- Fixes one end of an air muscle to a leg's front rod.
- Datum: the muscle pin's axis, lying across the leg; x toward the rod, z along it.
- Rod: 8 mm, its axis at x = 23, slid in from one end. On its far side it has two seats, 3.2 mm wide and 1.2 mm deep, at z = ±4.5.
- Pin: 7.96 mm, with head and clip 18 mm apart.
- Muscle's eye: 8 mm thick, up to 9.5 mm in radius. The muscle's 19 mm thick body begins 14 mm from the pin.
- Motion: the muscle swings between 7° and 54° off the rod's line, away from the rod.
- Load: 910 N within 15° of the rod's line, falling to about 200 N at 54°.
- The hold must not depend on friction.
- 6 a year, used indoors.

Six blocks with holes in three directions are milled from 6061-T6 bar. The body is 18 mm wide and 24 mm high, with a fork slot of 8.4 mm that leaves two cheeks of 4.8 mm.

The fork's end is round, 12 mm in radius about the pin. The muscle's thick body therefore passes 2 mm clear at every angle. The slot's floor lies 12.5 mm from the pin, 3 mm behind the largest eye.

The pull acts 23 mm beside the rod and tries to tilt the clamp with 21 N m. The 8.1 mm bore takes this over its full 24 mm length.

Two M3 screws come in from the front face, 8 mm ahead of the rod's axis, and their tips stand in the rod's seats. They carry the pull in shear, 455 N each, or 455/5.03 = 90 MPa, so nothing slips if the clamping force fades.

The model, in CadQuery:

```python
"""Front clamp."""

import cadquery as cq

PIN_D = 8
CLAMP_H, CLAMP_W, CLAMP_BORE, FORK_GAP = 24, 18, 8.1, 8.4
CLAMP_REACH = 23
CLAMP_NOSE = 8
FORK_DEEP = 12.5
FRONT_CLAMP_RODS = [(CLAMP_REACH, 0)]
LOCK_SCREWS = {"Long lock screw": 4.5, "Short lock screw": -4.5}


def clamp_side(front):
    """Side view of a clamp: a round ear about the pin and a square body as far as front."""
    r = CLAMP_H / 2
    return (
        cq.Workplane("XZ")
        .moveTo(0, r)
        .lineTo(front, r)
        .lineTo(front, -r)
        .lineTo(0, -r)
        .threePointArc((-r, 0), (0, r))
        .close()
    )


width = CLAMP_W
rods = FRONT_CLAMP_RODS

front = rods[0][0] + CLAMP_NOSE
fork = cq.Workplane("XY").box(2 * CLAMP_H, FORK_GAP, CLAMP_H).translate((FORK_DEEP - CLAMP_H, 0, 0))
clamp = (
    clamp_side(front)
    .extrude(width / 2, both=True)
    .cut(fork)
    .copyWorkplane(cq.Workplane("XZ", origin=(0, -width / 2, 0)))
    .pushPoints([(0, 0)])
    .hole(PIN_D)
    .copyWorkplane(cq.Workplane("XY", origin=(0, 0, CLAMP_H / 2)))
    .pushPoints(rods)
    .hole(CLAMP_BORE)
    .copyWorkplane(cq.Workplane("YZ", origin=(front, 0, 0)))
    .pushPoints([(y, z) for x, y in rods for z in LOCK_SCREWS.values()])
    .hole(3, CLAMP_NOSE)
)

result = clamp
```
